Closes the back of a servo motor's housing, guides the rear bearing and carries the position encoder. Zero is the housing's rear face; plus is rearward.

- Housing 100 mm square outside, notched at each corner from 33.5 mm off the centre lines to clear the mounting bolts, with grooves along its ±x sides.
- Housing bore 92 H7, sealed by an 89 x 1.5 O-ring. M5 threads at (-28.5, 45) and each quarter turn from it.
- Bearing 42 x 12, from -6 to +6. Its outer ring must slide. A wave washer behind it fills 2 mm and pushes with 100 N.
- A 16 mm shaft passes through to the rear.
- Encoder plate: seat at +12.6, two M3 screws at (±27, 0). Two 4 mm screw heads at (0, ±20.3) stand 1.6 mm ahead of the seat.
- Encoder cover: gasket face at +9, mouth 66 mm across, M3 screws on an 84 mm circle at 45°. Toward +y the mouth runs on to y = 45, and the gasket, 41 mm wide there, to y = 49.2.
- Leads inside the motor leave 8 mm free ahead of zero.
- 143 N across the bearing; coolant spray outside; 20,000 a year.

The loads are small and the interfaces many, so I cast it in A380 and turn the seats and joint faces.

The bearing seat is 42.02 mm, which lets the outer ring follow the shaft as the housing warms. Its floor lies at +8, exactly the washer's 2 mm behind the bearing, and an 18 mm hole clears the shaft.

The web is only 3 mm thick. M3 threads 6 mm deep would break through it, so each cover screw gets a boss on the inside, and four ribs tie the hub to the spigot in line with them. A 65.2 mm ring on the back centres the cover. Two posts rise to the same height as that ring, +12.6, and take the encoder's screws, so one cut faces both. The spigot is 91.96 mm with a groove 89.6 mm across, for 0.3 mm of squeeze on the O-ring.

The part in build123d (millimetres):

```python
"""Rear shield."""

from math import atan2, cos, degrees, hypot, radians, sin, tan
from build123d import *
from build123d.topology import topo_explore_connected_faces

FLANGE, FLANGE_T = 100, 12
HALF = FLANGE / 2
HOUSING_L = 130
SHIELD_T = 9
SHIELD_Z = FLANGE_T + HOUSING_L
STOCK = 0.6  # on the machined faces of die castings
DRAFT_OUT, DRAFT_IN, CAST_R = 1.5, 3, 0.8
PITCH = {2: 0.4, 2.5: 0.45, 3: 0.5, 4: 0.7, 5: 0.8, 6: 1}
CLEAR = {2: 2.4, 2.5: 2.9, 3: 3.4, 4: 4.5, 5: 5.5}
STEP_R = 39
RIB_T = 3
RELIEF, FACET, LOBE_R = 33.5, 37.3, 5
GROOVE_W, GROOVE_FIRST, GROOVE_PITCH, GROOVES, GROOVE_FLOOR_R = 3.6, 8.3, 6, 3, 49
TIE_U, TIE_V = RELIEF - LOBE_R, HALF - LOBE_R
NOTCH_W, NOTCH_DEPTH = 9.2, 5.2
SPIGOT_D, SPIGOT_L, SPIGOT_IN_R = 91.96, 5, 42.6
POCKET_Y, POCKET_FLOOR = 47.2, 3
ORING_GROOVE_D = 89.6
ORING_GROOVE_W = 2
ORING_LAND = 1.2
FRONT_BEARING = (25, 52, 15)
REAR_BEARING = (20, 42, 12)
REAR_BEARING_Z = 136
FRONT_SEAT_R, REAR_SEAT_R = ((outside + 0.02) / 2 for _, outside, _ in (FRONT_BEARING, REAR_BEARING))  # H7: the rear outer ring must slide
WAVE_GAP = 2
REAR_HUB_R, REAR_WEB_Z, REAR_HOLE_D = 25, 6, 18
REAR_HUB_Z = REAR_BEARING_Z - SHIELD_Z - 0.6
REAR_FLOOR_Z = REAR_BEARING_Z + REAR_BEARING[2] + WAVE_GAP - SHIELD_Z
LOCATOR_D, LOCATOR_WALL, LOCATOR_H = 65.2, 2.6, 3.6
POST_X, POST_R, REAR_PAD_T = 27, 3.6, 1.2
COVER_PCD = 84


def polar(r, angle):
    return r * cos(radians(angle)), r * sin(radians(angle))


def turned(point, angle):
    """A corner (x, y, radius) turned about the origin."""
    c, s = polar(1, angle)
    return (point[0] * c - point[1] * s, point[0] * s + point[1] * c, *point[2:])


def slope(angle):
    return tan(radians(angle))


TIES = [turned((-TIE_U, TIE_V), 90 * k) for k in range(4)]
COVER_SCREWS = [polar(COVER_PCD / 2, 45 + 90 * k) for k in range(4)]
POSTS = [(-POST_X, 0), (POST_X, 0)]


def outline(corners, plane=Plane.XY):
    """A sketch through corners (x, y) or (x, y, radius)."""
    with BuildSketch(plane) as sketch:
        Polygon(*[c[:2] for c in corners], align=None)
        for radius in sorted({c[2] for c in corners if len(c) == 3}):
            vertices = sketch.vertices()
            fillet([min(vertices, key=lambda v: hypot(v.X - c[0], v.Y - c[1])) for c in corners if c[2:] == (radius,)], radius)
    return sketch.sketch


def drafted(sketch, height, angle):
    """The sketch extruded with its sides leaning in by the angle (out, if negative)."""
    base = Plane(sketch.faces()[0])
    with BuildPart() as part:
        extrude(sketch, amount=height)
        draft([f for f in part.faces() if abs(f.normal_at().dot(base.z_dir)) < 0.01], base, angle)
    return part.part


def inside_corners(part, radii, stations):
    """The sharp hollow edges between two radii and two stations."""
    found = []
    for edge in part.edges():
        p = edge @ 0.5
        if radii[0] < hypot(p.X, p.Y) < radii[1] and stations[0] < p.Z < stations[1]:
            normals = [Face(f).normal_at(p) for f in topo_explore_connected_faces(edge, part)]
            a, b = normals[0], normals[-1]
            if a.get_angle(b) > 25 and part.is_inside(p + (a - b).normalized() * 0.05):
                found.append(edge)
    return found


def half_section(corners):
    return outline(corners, Plane.XZ)


def circles(spots, d, plane=Plane.XY):
    with BuildSketch(plane) as sketch:
        with Locations(*spots):
            Circle(d / 2)
    return sketch.sketch


def lugs(spots, r, root, foot, top, angle):
    """Drafted, round-nosed bosses of radius r at the spots, which run outward into a wall at radius root."""
    with BuildPart() as bosses:
        for x, y in spots:
            nose = hypot(x, y) - r
            corners = [turned(c, degrees(atan2(y, x))) for c in ((nose, -r, r - 0.1), (root, -r), (root, r), (nose, r, r - 0.1))]
            add(drafted(outline(corners, Plane.XY.offset(foot)), top - foot, angle))
    return bosses.part


def blind_hole(size, depth):
    """A tapped hole down from z = 0: full diameter to depth, then the tap drill's hole and point."""
    core, drilled = (size - PITCH[size]) / 2, drill_depth(size, depth)
    with BuildPart() as hole:
        revolve(half_section([(0, 0), (size / 2, 0), (size / 2, -depth), (core, -depth), (core, -drilled), (0, -drilled - core * slope(20))]), Axis.Z)
    return hole.part


def drill_depth(size, depth):
    return depth + 2 * PITCH[size]


def facing(z, way):
    """A plane at station z whose normal points to the rear (1) or the front (-1); x stays x."""
    return Plane((0, 0, z), x_dir=(1, 0, 0), z_dir=(0, 0, way))


def spigot_profile(root, way):
    """From a shield's joint face over its spigot, with the O-ring groove and a lead-in, to the spigot's end."""
    r, groove, near = SPIGOT_D / 2, ORING_GROOVE_D / 2, ORING_LAND + ORING_GROOVE_W
    steps = [(r, 0), (r, ORING_LAND), (groove, ORING_LAND), (groove, near), (r, near), (r, SPIGOT_L - 0.8), (r - 0.4, SPIGOT_L)]
    return [(radius, root + way * z) for radius, z in steps]


def body_outline(grooved):
    """The section of housing and rear shield: a square with its corners relieved for the mounting bolts."""
    side = []
    for middle in (GROOVE_FIRST + GROOVE_PITCH * k for k in range(GROOVES)):
        low, high = middle - GROOVE_W / 2, middle + GROOVE_W / 2
        floor = [((GROOVE_FLOOR_R**2 - y**2) ** 0.5, y, 0.5) for y in (low, high)]
        side += [(HALF, low, 0.5), *floor, (HALF, high, 0.5)]
    corner = [(HALF, RELIEF, LOBE_R), (FACET, RELIEF, 1.5), (RELIEF, FACET, 1.5), (RELIEF, HALF, LOBE_R)]
    quarter = (side if grooved else []) + corner
    upper = quarter + [(-x, y, r) for x, y, r in reversed(quarter)]
    return upper + [(-x, -y, r) for x, y, r in upper]


POCKETS = [
    [(13.5, POCKET_Y, 0.9), (RELIEF - 3, 37.4, 1.2), (RELIEF - 3, POCKET_Y, 3)],
    [(-9, POCKET_Y, 0.9), (LOBE_R + 2 - TIE_U, POCKET_Y, 0.9), (LOBE_R + 2 - TIE_U, 42.6, 0.9)],
    [(-28, 39, 1), (-34.4, 39, 1), (-34.4, 33.4, 1)],
]


def pockets(shapes, sides, floor, mouth):
    """The cores of these pockets from one station to another; sides are quarter turns from the top."""
    with BuildPart() as cores:
        for corners in shapes:
            for k in sides:
                add(drafted(outline([turned(c, 90 * k) for c in corners], Plane.XY.offset(floor)), mouth - floor, -DRAFT_IN if mouth > floor else DRAFT_IN))
        fillet(cores.edges().filter_by_position(Axis.Z, floor - 0.01, floor + 0.01), 0.6)
    return cores.part


REAR_SPIGOT = spigot_profile(0, -1)
REAR_BORE = [(REAR_SEAT_R + 0.5, REAR_HUB_Z), (REAR_SEAT_R, REAR_HUB_Z + 0.8), (REAR_SEAT_R, REAR_FLOOR_Z), (REAR_HOLE_D / 2, REAR_FLOOR_Z)]
LOCATOR = [(LOCATOR_D / 2 - 0.6, SHIELD_T + LOCATOR_H), (LOCATOR_D / 2, SHIELD_T + LOCATOR_H - 0.6), (LOCATOR_D / 2, SHIELD_T)]
REAR_NOTCH_Z = SHIELD_T - NOTCH_DEPTH + 1
COVER_THREAD = 6


def rear_casting():
    spigot, seat, back = SPIGOT_D / 2 + 0.4, REAR_BEARING[1] / 2 - 0.3, SHIELD_T + STOCK
    nose, hub_end, top, pad = -SPIGOT_L - STOCK, REAR_HUB_Z - STOCK, SHIELD_T + LOCATOR_H + STOCK, SHIELD_T + REAR_PAD_T
    ring = LOCATOR_D / 2
    with BuildPart() as casting:
        add(drafted(outline(body_outline(grooved=False), Plane.XY.offset(-STOCK)), back + STOCK, DRAFT_OUT))
        revolve(half_section([(0, nose), (spigot, nose), (spigot + 0.3, -STOCK), (0, -STOCK)]), Axis.Z)
        # hollow front, with the bearing hub, ribs and bosses for the cover's screws
        revolve(half_section([(0, nose), (SPIGOT_IN_R + 0.4, nose), (SPIGOT_IN_R - 0.2, REAR_WEB_Z, 1.5), (0, REAR_WEB_Z)]), Axis.Z, mode=Mode.SUBTRACT)
        with BuildSketch(facing(REAR_WEB_Z, -1)):
            Circle(REAR_HUB_R)
        extrude(amount=REAR_WEB_Z - hub_end, taper=DRAFT_IN)
        extrude(circles(COVER_SCREWS, 2 * POST_R + 0.6, facing(REAR_WEB_Z, -1)), amount=REAR_WEB_Z + STOCK, taper=DRAFT_IN)
        with BuildSketch(facing(REAR_WEB_Z, -1)):
            with PolarLocations((REAR_HUB_R + SPIGOT_IN_R) / 2, 4, start_angle=45):
                Rectangle(SPIGOT_IN_R - REAR_HUB_R + 3, RIB_T)
        extrude(amount=REAR_WEB_Z - 1, taper=DRAFT_IN)
        extrude(circles(POSTS, 2 * POST_R, facing(REAR_WEB_Z, -1)), amount=2, taper=DRAFT_IN)
        fillet(inside_corners(casting.part, (REAR_HUB_R - 2, SPIGOT_IN_R + 0.6), (-1, REAR_WEB_Z + 0.1)), CAST_R)
        # locating ring for the cover, and posts for the encoder's spring plate
        revolve(half_section([
            (0, back), (ring + 0.6, back), (ring + 0.4, top), (ring - LOCATOR_WALL, top), (ring - LOCATOR_WALL - 0.3, pad, 0.8), (0, pad)]), Axis.Z)
        add(lugs(POSTS, POST_R + 0.2, ring - 1, pad, top, DRAFT_IN))
        revolve(half_section([
            (0, hub_end), (seat, hub_end), (seat - 0.6, REAR_FLOOR_Z - STOCK), (REAR_HOLE_D / 2 - STOCK, REAR_FLOOR_Z - STOCK), (REAR_HOLE_D / 2 - STOCK - 0.3, pad), (0, pad)]),
            Axis.Z, mode=Mode.SUBTRACT)
        # pockets: under the housing at top and bottom, from the rear where its grooves end
        add(pockets(POCKETS[:2], (0, 2), SHIELD_T - POCKET_FLOOR, -STOCK), mode=Mode.SUBTRACT)
        add(pockets(POCKETS[:2], (1, 3), POCKET_FLOOR, back), mode=Mode.SUBTRACT)
        # the lobes are stepped down for the heads of the tie screws
        with BuildSketch(Plane.XY.offset(REAR_NOTCH_Z)):
            for k, (x, y) in enumerate(TIES):
                with Locations(Location((x, y), 90 * k)), Locations((-LOBE_R, LOBE_R)):
                    RectangleRounded(NOTCH_W + 2 * LOBE_R, NOTCH_W + 2 * LOBE_R, NOTCH_W / 2)
        extrude(amount=back - REAR_NOTCH_Z, taper=-DRAFT_IN, mode=Mode.SUBTRACT)
    return casting.part


top = SHIELD_T + LOCATOR_H
with BuildPart() as shield:
    add(rear_casting())
    revolve(half_section([(FLANGE, 0), *REAR_SPIGOT, (STEP_R, -SPIGOT_L), (STEP_R, REAR_HUB_Z), *REAR_BORE, (REAR_HOLE_D / 2, top), (0, top), (0, -top), (FLANGE, -top)]), Axis.Z, mode=Mode.SUBTRACT)
    revolve(half_section([(0, top), *LOCATOR, (FLANGE, SHIELD_T), (FLANGE, 2 * top), (0, 2 * top)]), Axis.Z, mode=Mode.SUBTRACT)
    extrude(circles(TIES, CLEAR[5]), amount=SHIELD_T, mode=Mode.SUBTRACT)
    with Locations(Plane.XY.offset(SHIELD_T)), Locations(*COVER_SCREWS):
        add(blind_hole(3, COVER_THREAD), mode=Mode.SUBTRACT)
    extrude(circles(POSTS, 3), amount=top, mode=Mode.SUBTRACT)

result = shield.part
```
